Design the shell of a large oil diffusion pump, 100 a year. It holds vacuum against 1 bar. Oil vapour condenses on its wall with 24 kW, which copper coils on the outside carry off, from height 470 to 1,730, in turns up to 75 mm apart.

Heights are in mm from the bottom edge, angles anticlockwise from the foreline.

- Floor: disc 887.4 across, entering from below, top at 112.
- Inlet flange: bore 884; socket 896.6 across, 12 deep, ending at 1,854.
- Foreline cone: 267 inside, seated on the wall at 0°, height 388.
- Tubes through the wall (diameter/angle/height): sight glass 80/−138°/127; gauge 28/−128°/1,790; sensor 12/120°/103; cables 33.7/−44°/48 and 14/−72°/55; feedthroughs 30/−92.5°/1,790, 78 either side; water 26/−90°/80.6, 27 either side.

Three lifting loops near the top pull 2.4 kN each. The other pieces weigh 400 kg of the 800 kg allowed.

The shell has to hold vacuum, lead 24 kW to the coils and weigh under 400 kg. I roll it from S235 plate and weld one seam. Mild steel conducts about three times as well as stainless.

The wall is 8 mm. Buckling does not set it: even at 6 mm, which remains at the turned seats, 2.6E(t/D)^2.5 / (L/D − 0.45√(t/D)) gives about 10 bar. Heat does. Over the 3.5 m² that the coils span, 24 kW is 6.9 kW/m², and between turns the wall warms by 6,900 × 0.0375² / (2 × 50 × 0.008) = 12 K. A 4 mm wall doubles that and leaves 2 mm at the seats. A 12 mm wall would weigh about 480 kg.

The lower 112 mm is turned to 888 mm and ends in a shoulder that locates the floor. The top is turned to 896 mm for the flange socket. Ten openings are bored after rolling, so the plate curves evenly. The foreline's, 265 mm, stays inside the cone.

The part in OpenSCAD (millimetres):

```openscad
// Body.

$fn = 96;

HEIGHT = 1870;
BODY_R = 450;
WALL = 8;
BORE_R = BODY_R - WALL;
PLAY = 0.2;
TRUE_UP = 2;
SEAT_R = BORE_R + TRUE_UP;
SPIGOT_R = BODY_R - TRUE_UP;
BOILER_Z = 87;
BOILER_T = 25;
FLOOR_Z = BOILER_Z + BOILER_T;
INLET_T = 28;
INLET_SOCKET = 12;
BODY_H = HEIGHT - INLET_T + INLET_SOCKET;
SPIGOT_Z = HEIGHT - INLET_T - 1;
FORE_Z = 388;
FORE_PORT = 265;
TUBE_D = 12.7;
SOLDER = 0.1;
LIE = TUBE_D / 2 + SOLDER;
QUICK_ANGLE = -90;
QUICK_HALF = 27;
QUICK_Z = BOILER_Z - LIE;
QUICK_PORT_D = 26;
PORT_Z = 1790;
GAUGE_ANGLE = -128;
KF_TUBE = 28;
CAP_ANGLE = -92.5;
CAP_HALF = 78;
GLAND_D = 30;
SIGHT_ANGLE = -138;
NECK_D = 80;
NECK_BORE = 40;
GUTTER_DEPTH = 5;
SIGHT_Z = FLOOR_Z - GUTTER_DEPTH + NECK_BORE / 2;
WELL_ANGLE = 120;
WELL_Z = FLOOR_Z - 9;
WELL_STEM_D = 12;
POWER_ANGLE = -44;
SWITCH_ANGLE = -72;
POWER_CONDUIT_D = 33.7;
POWER_CONDUIT_Z = 48;
SWITCH_CONDUIT_D = 14;
SWITCH_CONDUIT_Z = 55;

// A place on the body whose z points outward and whose y points up.
module radial(angle, r, z, side = 0) {
    rotate([0, 0, angle])
        translate([r, side, z])
            rotate([90, 0, 90])
                children();
}

PORTS = [  // angle, height, offset to the side and diameter of each opening in the body
    [0, FORE_Z, 0, FORE_PORT],
    [SIGHT_ANGLE, SIGHT_Z, 0, NECK_D + PLAY],
    [GAUGE_ANGLE, PORT_Z, 0, KF_TUBE + PLAY],
    [WELL_ANGLE, WELL_Z, 0, WELL_STEM_D + PLAY],
    [POWER_ANGLE, POWER_CONDUIT_Z, 0, POWER_CONDUIT_D + 0.3],
    [SWITCH_ANGLE, SWITCH_CONDUIT_Z, 0, SWITCH_CONDUIT_D + 0.3],
    for (side = [-CAP_HALF, CAP_HALF]) [CAP_ANGLE, PORT_Z, side, GLAND_D + PLAY],
    for (side = [-QUICK_HALF, QUICK_HALF]) [QUICK_ANGLE, QUICK_Z, side, QUICK_PORT_D + PLAY],
];

// The wall, with the boiler's seat at the foot and the inlet's spigot at the top.
module shell() {
    rotate_extrude($fn = 360)
        polygon([
            [SEAT_R, 0],
            [BODY_R, 0],
            [BODY_R, SPIGOT_Z],
            [SPIGOT_R, SPIGOT_Z],
            [SPIGOT_R, BODY_H],
            [BORE_R, BODY_H],
            [BORE_R, FLOOR_Z],
            [SEAT_R, FLOOR_Z],
        ]);
}

module body() {
    difference() {
        shell();
        for (port = PORTS)
            radial(port[0], BODY_R + 1, port[1], port[2])
                translate([0, 0, -5 * WALL])
                    cylinder(d = port[3], h = 5 * WALL);
    }
}

body();
```
